Background: a steel friction disc in a press clutch hangs on two fixed pins, 500 mm either side of its centre. One pin locates it through a round bush. We need the bush for the other pin.

Requirements:
- Seat: a 70 mm bore in the disc, which is 12 mm thick. The bush must stay put while the disc slides along the pin by about a millimetre at each stroke.
- Pin: hardened and ground, 49.9 mm in diameter.
- The disc heats by up to 150 K, and its growth between the pins must not load them.
- Across the line between the pins, the bush passes on up to 36 kN with little play, in both directions.
- No lubrication; lining dust is present.
- Two per press, 48 a year.

Over the 1,000 mm between the pins, 150 K lengthens the disc by 1,000 x 12e-6 x 150 = 1.8 mm. The bore is therefore a slot, 54 mm along that line and 50.05 mm across it. It gives 2 mm each way for growth but, once the bush is pressed in, only 0.1 mm of play where the torque acts.

The disc alone would give the pin just 12 mm of width. The bush is 24 mm long, 6 mm beyond the disc on each side. Its 80 mm collar stops it on one face, and a 70.09 mm seat holds it by a press fit. The wall is still 8 mm thick at the slot's ends.

The 0.05 mm over 50 is for the press fit: the seat's 0.09 mm of interference closes the slot by about that much. A slot milled to 50 mm would keep only half the play on a dry, dusty pin.

A round pin meets the slot's straight side on a narrow band until it beds in, so I take hard aluminium bronze, CuAl10. The bush is turned from tube and its bore then milled out to the slot.

CAD program (build123d, mm):

```python
"""Slotted bush. Its slot points at the disc's middle."""

from build123d import *

BUSH_FIT = 0.09  # interference on the seat's diameter, H7/t6
BUSH_CLOSURE = 0.05  # the slot closes so much as the bush is pressed in, and is made that much wider
EDGE = 1
DISC_PIN_D = 50
DISC_BUSH_D, DISC_BUSH_COLLAR_D, DISC_BUSH_Y, DISC_BUSH_SLOT = 70, 80, (-6, 18), 54  # one bush is slotted, so that the hot disc can grow
CUT = Mode.SUBTRACT
WAY = {"+x": (1, 0, 0), "-x": (-1, 0, 0), "+y": (0, 1, 0), "-y": (0, -1, 0), "+z": (0, 0, 1), "-z": (0, 0, -1)}


def both(half):
    return (-half, half)


def across(axis, station):
    return {"x": Plane.YZ.offset(station), "y": Plane.XZ.offset(-station), "z": Plane.XY.offset(station)}[axis]


def outline(corners):
    """A closed sketch through corners (u, v) or (u, v, radius)."""
    with BuildSketch() as sketch:
        Polygon(*[c[:2] for c in corners], align=None)
        for corner in corners:
            if len(corner) > 2 and corner[2]:
                fillet(sketch.vertices().sort_by_distance((*corner[:2], 0))[0], corner[2])
    return sketch.sketch


def prism(axis, span, sketch, mode=Mode.ADD):
    extrude(across(axis, min(span)) * sketch, amount=abs(span[1] - span[0]), dir=WAY["+" + axis], mode=mode)


def turned(axis, steps, mode=Mode.ADD, height=0):
    """A body of revolution about y or z, from corners (diameter, station) or (diameter, station, radius); the y axis may lie at a height."""
    half = outline([(s[0] / 2, *s[1:]) for s in steps])
    revolve(Pos(0, 0, height) * half if axis == "y" else Plane.XZ * half, Axis((0, 0, height), WAY["+" + axis]), mode=mode)


def slot(us, vs):
    """A sketch with two round ends that fills these spans."""
    width, height = abs(us[1] - us[0]), abs(vs[1] - vs[0])
    with BuildSketch() as sketch:
        with Locations((sum(us) / 2, sum(vs) / 2)):
            SlotOverall(max(width, height), min(width, height), rotation=90 * (height > width))
    return sketch.sketch


def make_round_bush():
    """Pressed into a friction disc up to its collar; it slides on the pin."""
    (front, back), seat = DISC_BUSH_Y, DISC_BUSH_D + BUSH_FIT
    with BuildPart() as bush:
        turned("y", [(DISC_PIN_D, front), (DISC_BUSH_COLLAR_D, front), (DISC_BUSH_COLLAR_D, 0), (seat, 0), (seat, back - EDGE), (seat - 2 * EDGE, back), (DISC_PIN_D, back)])
    return bush.part


with BuildPart() as bush:
    add(make_round_bush())
    prism("y", DISC_BUSH_Y, slot(both(DISC_BUSH_SLOT / 2), both((DISC_PIN_D + BUSH_CLOSURE) / 2)), CUT)

result = bush.part
```
